A lift motor hangs inside a column, between two side plates whose inner faces are 57 mm apart. The column's back must be closed behind it, yet open up when the motor has to come out. Datum is the new part's front plane, with x to the rear and heights from the plate that it stands on.

The motor's round body is Ø54, with its axis 22 mm in front of that plane, and reaches from height 43 to 105. Under it, on the same axis, its Ø48 encoder reaches down to height 25, and also stands 2 mm past that plane. Above, a fixed web begins at 102.5. The side plates have countersunk M4 holes at x = 7, heights 49 and 99. The part is put in from behind and also ties the side plates together at their foot. Make 40 a year.

To tie the side plates as well as close the gap, this is a solid block and not a sheet cover: 6061 flat bar, 14 mm thick and 102 mm high, which leaves 0.5 mm under the web. It is 56.94 mm wide, so it slides in with 0.06 mm of play and the screws hardly bend the side plates. A 0.5 mm chamfer round the front face helps it in.

The motor reaches 27 - 22 = 5 mm past the front plane and is 31 mm wide there. A groove 33 mm wide and 6 mm deep, milled over the full height, clears it by 1 mm at its floor and 0.5 mm at its edges.

The M4 threads are 9.5 mm deep. With the tap drill's run-out that is 10.9 mm, and the groove begins at 12. The upper pair lies 3 mm from the top edge and leaves only 1 mm of metal over the thread, a weak spot that calls for a gentle hand.

The part in FreeCAD (millimetres):

```python
"""Motor hatch."""

import FreeCAD as App
import Part
from FreeCAD import Vector

PITCH = {3: 0.5, 4: 0.7, 5: 0.8, 6: 1.0, 8: 1.25}  # ISO 261 coarse
TAP_DRILL = {3: 2.5, 4: 3.3, 5: 4.2, 6: 5.0, 8: 6.8}
PILOT_PITCHES = 2  # a blind tap drill runs so far past its thread
LEAD_IN = 0.5
SLIP = 0.06  # across a block that slides in between two walls
WEB_W = 57
WEB_T = 14
WEB_SCREW_Z = [49 + 50 * k for k in range(7)]
HATCH_H = 102
HATCH_GROOVE_W = 33
HATCH_GROOVE_DEEP = 6
HATCH_W = WEB_W - SLIP
WAYS = {"-Y": Vector(0, -1, 0), "+Y": Vector(0, 1, 0)}

# size, points and thread depth of the blind tapped holes in each side
HATCH_HOLES = {
    way: (4, [Vector(WEB_T / 2, side * HATCH_W / 2, z) for z in WEB_SCREW_Z[:2]], 9.5)
    for side, way in ((-1, "-Y"), (1, "+Y"))}


def drill(part, table):
    """Cuts a table's holes into the part."""
    tools = []
    for way, (d, points, deep) in table.items():
        steps = [(d, deep), (TAP_DRILL[d], deep + PILOT_PITCHES * PITCH[d])]
        for p in points:
            for across, depth in steps:
                tools.append(Part.makeCylinder(across / 2, depth, p, -WAYS[way]))
    return part.cut(tools[0].multiFuse(tools[1:]))


def block(x, y, z):
    """A box between two limits on each axis."""
    return Part.makeBox(x[1] - x[0], y[1] - y[0], z[1] - z[0], Vector(x[0], y[0], z[0]))


def span(size):
    return -size / 2, size / 2


hatch = block((0, WEB_T), span(HATCH_W), (0, HATCH_H))
hatch = hatch.makeChamfer(LEAD_IN, [e for e in hatch.Edges if e.CenterOfMass.x < 0.01])
hatch = hatch.cut(block((0, HATCH_GROOVE_DEEP), span(HATCH_GROOVE_W), (0, HATCH_H)))  # room for the motor
hatch = drill(hatch, HATCH_HOLES).removeSplitter()

result = hatch
Part.show(result)
```
